A couch robot's aluminium forearm straddles a turret, and on its right side this part joins the forearm's cheek to a ball bearing in the turret's wall, through a swing of 60°. Measured outwards from the forearm's middle, the bearing (200 × 250 × 24 mm) lies at 171 to 195 mm, free to slide in a bore from 164 to 200 mm; the cheek runs from 207 to 226 mm with a 252 mm bore, twelve M8 threads on a 274 mm circle from 15°, and a 300 mm recess outside it up to a cap at 252 mm. The elbow motor's tail passes through the middle as far as 246 mm, and its brake lever, which a hand must reach, stands out to 85 mm radius; the bearing brings 10 kN in use and 22 kN in a proof test, and 20 are made a year.

The motor's tail decides the shape: this has to be a wide ring, not a pin. A 180 mm bore leaves 5 mm round the brake lever, and 10 mm of wall remains under the 200 mm bearing seat.

That is ample. At 22 kN and 43 mm from the cheek's face, the bending is 950 N m on a section modulus of 270,000 mm³, or 3.5 MPa. Aluminium will do, and it expands with the forearm. I turn it from 7075-T6.

The inner ring stands between a shoulder at 195 mm and a circlip in a 195 mm groove, so the bearing moves with the forearm and its outer ring slides in the turret. A pilot, 0.05 mm under the cheek's 252 mm bore, centres the part. A 292 mm flange, 12 mm thick, lies on the cheek and takes the twelve M8 screws inside the recess.

CAD program (FreeCAD, mm):

```python
"""Elbow trunnion."""

import math
import FreeCAD as App
import Part
from FreeCAD import Vector

PLAY = 0.05
PRESS = 0.03  # on a pressed shaft's diameter
BREAK = 0.5  # chamfer on turned edges, and on cut ones that a hand meets
CLEARANCE = {8: 9}


def polar(radius, angle):
    return radius * math.cos(math.radians(angle)), radius * math.sin(math.radians(angle))


def ring(pcd, count, start=0):
    return [polar(pcd / 2, start + k * 360 / count) for k in range(count)]


def revolved(profile):
    """The solid of a half section (radius, z) about z."""
    points = [Vector(r, 0, z) for r, z in profile]
    section = Part.Face(Part.makePolygon(points + points[:1]))
    return section.revolve(Vector(0, 0, 0), Vector(0, 0, 1), 360)


def broken(profile, size=BREAK):
    """A half section, listed anticlockwise, with its outside corners chamfered."""
    corners = [Vector(r, z, 0) for r, z in profile]
    out = []
    for a, b, c in zip(corners[-1:] + corners[:-1], corners, corners[1:] + corners[:1]):
        into, away = (b - a).normalize(), (c - b).normalize()
        if into.cross(away).z > 0.9:
            out += [b - into * size, b + away * size]
        else:
            out.append(b)
    return [(p.x, p.y) for p in out]


def tube(bore, outside, start, end):
    return [(bore / 2, start), (outside / 2, start), (outside / 2, end), (bore / 2, end)]


def stepped(*lengths):
    """The outline of a shaft from its lengths, each a diameter, from z and to z."""
    return [(d / 2, z) for d, start, end in lengths for z in (start, end)]


# DIN 471, and its groove
CLIP_GROOVE, CLIP_WIDTH, CLIP_OUTSIDE = 195, 4.15, 217
CLIP_LAND = 12  # beyond a large bearing: the groove, and the collar that backs the circlip

BARREL_HALF = 200
BEARING_BORE, BEARING_WIDTH = 200, 24
ELBOW_SHOULDER = BARREL_HALF - 5
CHEEK_WEB = 226
TRUNNION_PILOT, TRUNNION_POINTS = 252, ring(274, 12, 15)
TRUNNION_SEAT = ELBOW_SHOULDER - BEARING_WIDTH  # the bearing's inner ring stands between the shoulder and a circlip
TRUNNION_END = TRUNNION_SEAT - CLIP_LAND

profile = broken([
    (90, TRUNNION_END),
    *stepped((BEARING_BORE + PRESS, TRUNNION_END, ELBOW_SHOULDER),
             (216, ELBOW_SHOULDER, 209),
             (TRUNNION_PILOT - PLAY, 209, CHEEK_WEB),
             (292, CHEEK_WEB, 238)),
    (112, 238), (112, CHEEK_WEB), (90, CHEEK_WEB),
])

piece = revolved(profile)
groove = revolved(tube(CLIP_GROOVE, CLIP_OUTSIDE, TRUNNION_SEAT - CLIP_WIDTH, TRUNNION_SEAT))
holes = [Part.makeCylinder(CLEARANCE[8] / 2, 12, Vector(x, y, 238 - 12)) for x, y in TRUNNION_POINTS]
piece = piece.cut(groove)
for hole in holes:
    piece = piece.cut(hole)

result = piece
Part.show(result)
```
